- Joins two rail blocks to the carriage plate above them, through a slot in a fixed cover. One riser on each rail, 1,200 a year.
- Datum: the rail's centreline, the blocks' top faces, and the point midway between the blocks.
- Blocks: centres at ±36 mm, 27 mm wide, each with four M3 threads on a 20 x 20 mm grid, 3.5 mm deep.
- Cover: from 16 to 17.5 mm up. Its slot is 7.2 mm wide, centred 11 mm inboard.
- Carriage plate: underside 20 mm up, with 1 mm deep locating recesses and M3 screws from above at ±36 mm, 11 mm inboard.
- On one rail, a nut bracket bears 14 mm inboard, with M3 threads at ±4 mm, 10.5 mm up. It pulls with up to 120 N.
- On the other, a sensor flag 1 mm thick stands centred 7 mm outboard, with holes at ±54 mm, 11.5 mm up.
- Load: 130 N down or 39 N up at each block.

Everything except two narrow necks must stay under the cover. The body is therefore 15 mm high, 1 mm below it, and only two stems go through. They are 13 x 6 mm, stand right over the blocks, and enter the plate's recesses by 1 mm. Each has an M3 thread in its top and fits between the heads of the block screws.

It is milled from 6061: top and stems, then the underside, then the outer face. Casting tools would not pay at 1,200 a year.

The outer side is cut down to a 5 mm ledge. With M3 x 8 screws that puts 3 mm of thread into the blocks' 3.5 mm; the inner screws sit in counterbores at the same level. A 1.5 mm lip lies against the blocks' sides and lines them up.

Both the bracket's cross holes and the flag's threads are in every riser, so one part serves either rail when turned round.

The part in CadQuery (millimetres):

```python
"""Riser."""

import cadquery as cq

BASE_Z = 6
BASE_T = 8
BASE_TOP = BASE_Z + BASE_T
NEST = 1
NEST_EDGE = 0.3
SEAT_Z = BASE_TOP - NEST
RAIL_Y = 30
BLOCK_X = 36
BLOCK_W = 27
BLOCK_H = 13
BLOCK_PITCH = 20
AXIS_Z = 30
BRACKET_SCREW_X, BRACKET_SCREW_Z, BRACKET_SINK = 4, 6.5, 6.5
RISER_Z, RISER_L, RISER_H, RISER_IN, RISER_WEB, RISER_OUT, RISER_LEDGE, RISER_LIP = SEAT_Z + BLOCK_H, 118, 15, 14, 6.5, 15, 5, 1.5
STEM_L = 13
STEM_W = 6
STEM_H = 5
STEM_R = 2.5
STEM_Y = RAIL_Y - RISER_IN + STEM_W / 2
FLAG_Z = 37.5
FLAG_SCREW_X = 54
PITCH, CLEAR, SINK_D = {3: 0.5, 4: 0.7, 5: 0.8}, {3: 3.4, 4: 4.5}, {3: 6}
THREAD_DEEP = {3: 7, 4: 9}


def both(x, y):
    return [(x, -y), (x, y)]


def four(x, y, centre=0):
    return both(centre - x, y) + both(centre + x, y)


def tapped(points, d, depth=None):
    """A blind thread, with its core hole two pitches deeper."""
    depth = depth or THREAD_DEEP[d]
    return points.cboreHole(d - PITCH[d], d, depth, depth + 2 * PITCH[d])


RISER_BOLTS = [p for x in (-BLOCK_X, BLOCK_X) for p in four(BLOCK_PITCH / 2, BLOCK_PITCH / 2, x)]
RISER_TAPS = [(x, STEM_Y - RAIL_Y) for x in (-BLOCK_X, BLOCK_X)]
STEM_TOP = RISER_H + STEM_H + NEST
# (z, x) on the web's outer face
RISER_CROSS = [(AXIS_Z + BRACKET_SCREW_Z - RISER_Z, x) for x in (-BRACKET_SCREW_X, BRACKET_SCREW_X)]
RISER_FLAG = [(FLAG_Z - RISER_Z, x) for x in (-FLAG_SCREW_X, FLAG_SCREW_X)]

top = cq.Workplane("XY", origin=(0, 0, RISER_H))
stem_top = cq.Workplane("XY", origin=(0, 0, STEM_TOP))
web = cq.Workplane("ZX", origin=(0, RISER_WEB, 0))

# the lip lies against the blocks' sides
riser = (
    cq.Workplane("YZ")
    .polyline([(-RISER_IN, 0), (BLOCK_W / 2, 0), (BLOCK_W / 2, -RISER_LIP), (RISER_OUT, -RISER_LIP), (RISER_OUT, RISER_LEDGE),
               (RISER_WEB, RISER_LEDGE), (RISER_WEB, RISER_H), (-RISER_IN, RISER_H)])
    .close()
    .extrude(RISER_L / 2, both=True)
)
riser = riser.copyWorkplane(top).pushPoints(RISER_BOLTS).cboreHole(CLEAR[3], SINK_D[3], RISER_H - RISER_LEDGE)

stems = (
    top.pushPoints(RISER_TAPS)
    .rect(STEM_L, STEM_W)
    .extrude(STEM_TOP - RISER_H)
    .edges("|Z")
    .fillet(STEM_R)
    .faces(">Z")
    .edges()
    .chamfer(NEST_EDGE)
)
riser = riser.union(stems)

riser = tapped(riser.copyWorkplane(stem_top).pushPoints(RISER_TAPS), 3)
riser = riser.copyWorkplane(web).pushPoints(RISER_CROSS).cboreHole(CLEAR[3], SINK_D[3], BRACKET_SINK)
riser = tapped(riser.copyWorkplane(web).pushPoints(RISER_FLAG), 3)

result = riser
```
